The battery of a small quadcopter rides on this roof plate. Datum: craft centre, y rearward.

- It rests on eight 5 mm posts with M3 threads at x ±12.25, y -61.5, -27.5, 29 and 85.5.
- A camera mount 4 mm thick stands on it over the front four posts, back to y -24.5, and shares their screws. The screws of the rear four have button heads on top of the plate, 5.7 mm across and 1.65 mm high; those of the front four have the same heads on top of the mount.
- The battery lies at the centre and presses down with 19 N in hard manoeuvres. A 20 mm strap goes round battery and plate and must not creep fore or aft.
- Four M3 screw ends come up level with the plate's underside at (±15.25, ±15.25) and must not press on it.
- Propeller discs come to 21.3 mm from the centre line at y ±85.
- The nose rises above the plate just ahead of it: its ridge reaches back to y -65.3 within x ±7.3. Behind, an antenna cup comes to y 91.4 on the centre line.
- Dry outdoor use; 150 a year.

Between the posts at y -27.5 and 29 the plate is a beam of 56.5 mm. With 19 N at mid-span and a width of 36.4 mm, a 2 mm plate sees 19 x 56.5 / 4 / (36.4 x 2² / 6) = 11 MPa. Phenolic laminate carries that easily, and it is light and insulating beside the battery.

The strap sits in a waist from y -9 to 12. Shoulders 2.3 mm proud on each side keep it from creeping. The holes over the four screw ends are 4.5 mm. At 3.2 mm they would leave only 0.1 mm round an M3 thread, and the plate can shift as much on its own fixing screws, so an end that stands high could still press on it. At 4.5 mm they leave (4.5 - 3) / 2 = 0.75 mm, of which the shift takes 0.1 mm.

Between the mount and the screw heads at y 29 the plate is flat for only 29 - 2.85 + 24.5 = 50.65 mm. A longer battery would be strapped down on steel heads, which can dent its cells and start a fire. The highest in its way are the two on the mount at y -27.5, whose tops are 4 + 1.65 = 5.65 mm above the plate. So a firm rubber pad 7 mm thick is bonded on, from y -24 to 25; it is 25 mm wide, which leaves the four holes open. That holds the battery 7 - 5.65 = 1.35 mm above the highest heads, and adds about 10 g.

Elsewhere the plate is a 31 mm spine, 5.8 mm clear of the propeller discs at y 85, with a small widening near y 64. A notch 2.5 mm deep in the front edge clears the nose's ridge by 0.3 mm, and one 3 mm deep in the rear edge leaves 4.4 mm to the antenna cup. It is a flat profile routed in one set-up.

CAD program (CadQuery, mm):

```python
"""Top plate. A rubber pad 7 thick and 25 wide is bonded on top, from y -24 to 25."""

import cadquery as cq

TOP_T = 2
M3_CLEAR = 3.2
END_CLEAR = 4.5  # round a stack screw's end, which must not touch the plate
STACK = 30.5  # standard flight stack pattern
SPINE = 15.5
STANDOFF_X = 12.25
STANDOFF_Y = (-61.5, -27.5, 29, 85.5)
STANDOFFS = [(side * STANDOFF_X, y) for y in STANDOFF_Y for side in (1, -1)]
TOP_EDGE = [(7.5, -65, 1.5), (9.5, -67.5, 2), (SPINE, -67.5, 3.5), (SPINE, -24, 6), (20.5, -16, 3), (20.5, -11, 2), (18.2, -9, 2), (18.2, 12, 2), (20.5, 14, 2),
            (20.5, 19, 3), (SPINE, 26, 8), (SPINE, 58, 2), (17.7, 61, 2), (17.7, 67, 2), (SPINE, 70, 2), (SPINE, 90, 3.5), (10, 90, 2.5), (7.5, 87, 2)]


def rounded(corners):
    """A face through corners (x, y, radius)."""
    points = [(x, y) for x, y, _ in corners]
    shape = cq.Sketch().polygon(points + points[:1])
    for x, y, radius in corners:
        shape = shape.reset().vertices(cq.selectors.NearestToPointSelector((x, y, 0))).fillet(radius)
    return shape.reset()


def both_sides(half):
    return half + [(-x, *rest) for x, *rest in reversed(half)]


def square(pitch, y=0):
    return [(i * pitch / 2, y + j * pitch / 2) for i in (1, -1) for j in (1, -1)]


TOP_HOLES = {M3_CLEAR: STANDOFFS, END_CLEAR: square(STACK)}  # the last four lie over the stack screws' ends

plate = cq.Workplane("XY").placeSketch(rounded(both_sides(TOP_EDGE))).extrude(TOP_T)
for d, places in TOP_HOLES.items():
    plate = plate.faces(">Z").workplane(origin=(0, 0, 0)).pushPoints(places).hole(d)

result = plate
```
